Design the plate that ends an air conditioner's finned coil at the left and fixes it to the chassis. The coil weighs about 2 kg, so each end carries 10 N.

The datum is the bend of the coil's middle line, at the last fin. From there one leg runs 100 mm straight down and one 100 mm up, leaning 45 degrees toward the wall. The coil is 30 mm thick. Each leg has eight 7 mm copper tubes, the first 7.5 mm from the bend and the rest every 12 mm. They lie alternately 9.2 mm either side of the middle line: the lower leg starts on the room side, the upper on the wall side. Tubes are expanded to 7.32 mm after fitting, and their U-bends stand 18 mm out from the fins.

The chassis' flat face is 63 mm toward the wall and ends 38 mm above the datum, from where the chassis slopes up toward the wall at 45 degrees. Its pilot holes, for 3.5 mm tapping screws with 6.6 mm heads, are 25 mm out from the fins, 26 mm below and 20 mm above the datum, and are reached from the room side. The fan's left bearing sits in a recess of that face, open to the room. Its rubber ring is 25 mm across, centred 51 mm below the datum, and lies from 5 to 17 mm out from the fins. It stands 0.5 mm proud of the face, and only this plate keeps it in.

No air may pass between coil and chassis here. The plate gets wet; a pan lies below the coil's lower end, but catches nothing within 29 mm of the chassis' face. Two pieces of 5 mm foam are glued to the plate before the coil is fitted: a seal on its outer side, for the corner between plate, pan and chassis up to the top of the flat face, and a cover for the room side of what lies on the chassis. 300,000 a year.

Ten newtons need little strength, but the plate is wet and has to grip the tubes. I stamp it from 0.8 mm galvanised steel.

It follows the coil's bent outline and also fills most of the space back to the chassis. The lower edge of that part slopes forward by 14 mm over 46 mm, which leads water to the coil's lower end and into the pan. The plate alone doesn't close the air path: a corner up to 24 mm high stays open below that edge, and a 1.6 mm slit above the flange. The foam seal has to close both, so the coil mustn't be fitted without it. As drawn, some air still passes: above the flat face the plate's edge stays 2.5 mm off the chassis' slope, and the seal ends where that slope begins. Along the slope's first 18 mm the way to the fan is open, so the seal must run on 20 mm up the slope, between the chassis and the U-bend there.

Sixteen 7.3 mm holes let the 7 mm tubes pass. Expanding the tubes to 7.32 mm then fixes them without any other fastening.

One flange, 102 mm high, is bent outward to lie on the chassis. It reaches 70 mm below the datum, so that it covers the fan's bearing and keeps it in its recess. Water on the flange would drip behind the pan, so it needs its foam cover, which keeps the room's air off the cold steel. It is 33 mm wide because the screws are 25 mm out, where a driver passes the U-bends: the screw heads' inner edge is about 3 mm beyond them. The two 4 mm holes are well clear of the bend.

The part in OpenSCAD (millimetres):

```openscad
// Left end plate. x runs to the right, y toward the wall and z up; the brief's datum is at (-321, -165, 176).

$fn = 96;

CLEAR = 4;
MID_X = -28.5;
DECK_Y = -102;
DECK_Z = 214;
SHEET = 0.8;
BEND_R = 0.8;
KNEE = [-165, 176];
LEG = 100;
FOLD = 45;
COIL_T = 30;
FIN_PITCH = 1.5;
FINS = 39;
FIN_BLOCKS = 10;
TUBE_SPAN = 22;
TUBE_STEP = 12;
TUBES_A_LEG = 8;
FIN_HOLE = 7.3;
COIL_L = FINS * FIN_PITCH * FIN_BLOCKS;
LEFT_FLANGE = [33, 106, 208];
LEFT_SCREWS = [[-346, 150], [-346, 196]];
PAN_RIM = 97;
eps = 0.01;

function polar(origin, length, angle) = origin + length * [cos(angle), sin(angle)];

// A point of the coil's section: along its middle line from the knee, and out toward the intake.
function on_coil(along, out) =
    let (angle = along > 0 ? 90 - FOLD : 90)
    along != 0
        ? polar(polar(KNEE, along, angle), out, angle + 90)
        : polar(KNEE, out / cos(FOLD / 2), 180 - FOLD / 2);

function coil_outline(leg = LEG, t = COIL_T) = [
    for (along = [-leg, 0, leg]) on_coil(along, t / 2),
    for (along = [leg, 0, -leg]) on_coil(along, -t / 2)
];

// Points of a quarter bend about a centre.
function bend(centre, r, from, to) =
    let (steps = $fn / 4)
    [for (i = [0 : steps]) polar(centre, r, from + (to - from) * i / steps)];

ROW = sqrt(pow(TUBE_SPAN, 2) - pow(TUBE_STEP, 2)) / 2;
FIRST_TUBE = sqrt(pow(TUBE_SPAN / 2 / cos(FOLD / 2), 2) - pow(ROW, 2));
TUBES = [
    for (k = [-TUBES_A_LEG : TUBES_A_LEG - 1])
        on_coil(sign(k + 0.5) * (FIRST_TUBE + (abs(k + 0.5) - 0.5) * TUBE_STEP),
                k % 2 != 0 ? ROW : -ROW)
];
FLANGE_Y = DECK_Y - SHEET - BEND_R;
COIL_OUTLINE = coil_outline();
PLATE_OUTLINE = [
    for (i = [0 : 3]) COIL_OUTLINE[i],
    [FLANGE_Y, DECK_Z + 2],
    [FLANGE_Y, PAN_RIM + 7],
    [KNEE[0] + COIL_T / 2, PAN_RIM - 7],  // the lower edge drains into the pan
    COIL_OUTLINE[5]
];

x = MID_X - COIL_L / 2;
width = LEFT_FLANGE[0];
z0 = LEFT_FLANGE[1];
z1 = LEFT_FLANGE[2];

module flange() {
    centre = [x - SHEET - BEND_R, FLANGE_Y];
    translate([0, 0, z0])
        linear_extrude(height = z1 - z0)
            polygon(concat(
                [[x, FLANGE_Y - 2]],
                bend(centre, SHEET + BEND_R, 0, 90),
                [[x - width, DECK_Y], [x - width, DECK_Y - SHEET]],
                bend(centre, BEND_R, 90, 0),
                [[x - SHEET, FLANGE_Y - 2]]
            ));
}

module tubes() {
    for (p = TUBES)
        translate([x - SHEET - eps, p[0], p[1]])
            rotate([0, 90, 0])
                cylinder(h = SHEET + 2 * eps, d = FIN_HOLE);
}

module screws() {
    for (p = LEFT_SCREWS)
        translate([p[0], DECK_Y + eps, p[1]])
            rotate([90, 0, 0])
                cylinder(h = SHEET + 2 * eps, d = CLEAR);
}

module plate() {
    difference() {
        union() {
            translate([x - SHEET, 0, 0])
                rotate([90, 0, 90])
                    linear_extrude(height = SHEET)
                        polygon(PLATE_OUTLINE);
            flange();
        }
        tubes();
        screws();
    }
}

plate();
```
